What the part does: it closes a toy robot's right boot from below, stands on the floor and carries the leg.

- Datum: the floor point under the ankle; x toward the robot's left (the inner side), y to the heel, z up.
- Boot: opening x −22.4 to 15.2, y −34.2 to 24.3; corner radii 11.7 mm at the outer toe, 5.7 at the inner toe, 4.2 at the heel. Its rim hangs at z 1.2; from there to z 1.8 the opening narrows by 0.3 mm at the toe, 0.15 at the heel and less than 0.1 at each side. Its screw bosses end at z 6, at (−4, −21) and (−4, 15), for 2.2 × 6.5 tapping screws from below.
- Ankle pin: 2 × 12 mm steel along y at z 20, loose. The boot's ribs hold it from above at 2.1 to 3.9 mm from the middle.
- Leg: 4 mm thick. Its lower end sweeps an 18 mm radius about the pin, 15° each way, and needs guiding fore and aft.
- Load: up to 110 N down through the pin.
- 200,000 a year.

The weight should go straight from pin to floor, so two posts rise from the plate and carry the pin just outside the boot's ribs. A lip on each post stands 0.35 mm beyond the pin's nominal end, to keep a loose standard pin in place without a press fit. A standard 12 mm pin may measure 11.5 to 12.5 mm, so lips only 0.15 mm beyond its nominal end, 12.3 mm apart, would be 0.2 mm too close for the longest, and the sole wouldn't close. With their inner faces 6.35 mm from the middle, the lips leave 0.2 mm in all for the longest pin, and are 1.2 mm thick. The shortest pin, slid against one lip, still reaches 1 mm over the other post. The posts are cored from below, up to z 12, against sink marks. Left solid, the 7 mm above that would be 3.5 mm thick, about twice the plate, and could still sink at the pin's seat. Cores up to z 17 would be blades only 1.1 to 1.4 mm thick, which the melt bends four times as much as those drawn. Instead, the posts are cut away from above, between the lips, down to z 14, all but a rib 2 mm wide under the pin; that leaves 2 mm above the cores. Half of the 110 N puts about 12 MPa on a rib of 2 by 2.2 mm, and about 27 MPa where the shortest pin covers only 1 mm of it. ABS yields at about 40 MPa, so it bears both.

The plate is 1.8 mm thick. That leaves 0.2 mm under the sweeping leg. It is 36.9 by 57.5 mm, with 0.3 to 0.6 mm of room at the boot's rim. As the opening narrows upward, about 0.25 mm is left all round at the plate's top.

Two cheeks, 4.2 mm apart, guide the leg's end. They are 15 mm long, because the end reaches about 7 mm to each side at full tilt, and they flare at the top so that the leg finds its way in.

Bosses rise to z 6 and meet those of the boot, which keeps its rim 1.2 mm off the floor. The screw heads sit at z 4.5 in 4.6 mm wells, clear of the floor, with 5 mm of thread in the boot. Everything stands upright on the plate, so ABS moulds it in a plain two-part tool.

CAD program (CadQuery, mm):

```python
"""Right sole."""

import math
import cadquery as cq

WALL = 1.8
PLAY = 0.2
CLEAR = 2.4
WELL = 4.6
SEAT = 1.5
SIDES = (1, -1)
ANKLE_Z = 20
LEG_T = 4
SHOE_ROWS = [(1.2, -17, 24.2, -36.2, 26.2), (6, -16.7, 23.5, -33.6, 25), (12, -16, 22, -28.8, 22.8), (17, -15.2, 20.5, -23.6, 20.2),
             (21, -14.2, 18.6, -17.8, 17.6), (23, -12.4, 16.2, -13.4, 14.6)]
SHOE_CORNERS = (7.5, 13.5, 6, 6)  # toe inside, toe outside, heel outside, heel inside
SOLE_SCREWS, SOLE_SEAT_Z = [(4, -21), (4, 15)], 6
SHAFT_D = 2


def upright(x0, x1, y0, y1, z0, z1, draft=0.0):
    """An oblong in (x, y), drawn from z0 to z1; with draft it narrows on the way."""
    block = (
        cq.Workplane("XY")
        .center((x0 + x1) / 2, (y0 + y1) / 2)
        .rect(abs(x1 - x0), abs(y1 - y0))
        .extrude(abs(z1 - z0), taper=draft)
    )
    if z1 < z0:
        block = block.mirror("XY")
    return block.translate((0, 0, z0))


def inset(rows, wall, ways):
    """The rows of the surface that lies wall under the given one. ways: +1 for a size that grows inward, -1 for one that shrinks."""
    out = []
    for k, row in enumerate(rows):
        a, b = rows[max(k - 1, 0)], rows[min(k + 1, len(rows) - 1)]
        out.append([row[0], *(row[i] + way * wall * math.hypot(1, (b[i] - a[i]) / (b[0] - a[0])) for i, way in enumerate(ways, 1))])
    return out


def peg(at, *profile):
    """A round feature about the upright line through at = (x, y), from its (diameter, z) corners."""
    corners = [(0, profile[0][1]), *[(d / 2, z) for d, z in profile], (0, profile[-1][1])]
    return (
        cq.Workplane("XZ", origin=(at[0], at[1], 0))
        .polyline(corners)
        .close()
        .revolve(360, (0, 0, 0), (0, 1, 0))
    )


def sole_plate(x0, x1, y0, y1):
    plate = upright(x0, x1, y0, y1, 0, WALL)
    for (x, y), r in zip(((x0, y0), (x1, y0), (x1, y1), (x0, y1)), SHOE_CORNERS):
        plate = plate.edges(cq.selectors.NearestToPointSelector((x, y, WALL / 2))).fillet(r - WALL)
    return plate


def make_left_sole():
    rim = inset(SHOE_ROWS, WALL, (1, -1, 1, -1))
    edge = [v + way * gap for v, way, gap in zip(rim[0][1:], (1, -1, 1, -1), (0.3, 0.35, 0.6, 0.4))]
    body = sole_plate(*edge)
    for at in SOLE_SCREWS:
        body = body.union(peg(at, (WELL + 3, 1), (WELL + 2.7, SOLE_SEAT_Z)))
    for s in SIDES:  # posts that carry the ankle pin, with a lip against its end
        y0 = LEG_T / 2 + 2.1
        pin_z = ANKLE_Z - SHAFT_D / 2 - 0.03
        body = body.union(upright(-3.4, 3.4, s * (y0 - 0.15), s * (y0 + 3.6), 1, ANKLE_Z + 1.2, 0.5))
        body = body.cut(upright(-4, 4, s * 3, s * 6.35, pin_z, 25))  # room for a pin of 12.5
        for k in SIDES:  # leaves a rib under the pin
            body = body.cut(upright(k, k * 4, s * 3, s * 6.35, pin_z, 14, 0.5))
        body = body.cut(upright(-2.1, 2.1, s * (y0 + 1), s * (y0 + 2.4), 0, 12, 0.5))
        cheek = [((LEG_T + PLAY) / 2, 1), ((LEG_T + PLAY) / 2, WALL + 2.6), (LEG_T / 2 + 1, WALL + 3.6), (y0 + 0.1, WALL + 3.6), (y0 + 0.2, 1)]  # guides the leg's lower end
        body = body.union(cq.Workplane("YZ").polyline([(s * y, z) for y, z in cheek]).close().extrude(7.5, both=True))
    for at in SOLE_SCREWS:
        body = body.cut(peg(at, (WELL + 0.2, -0.1), (WELL, SOLE_SEAT_Z - SEAT), (CLEAR, SOLE_SEAT_Z - SEAT), (CLEAR, 7)))
    return body


result = make_left_sole().mirror("YZ")
```
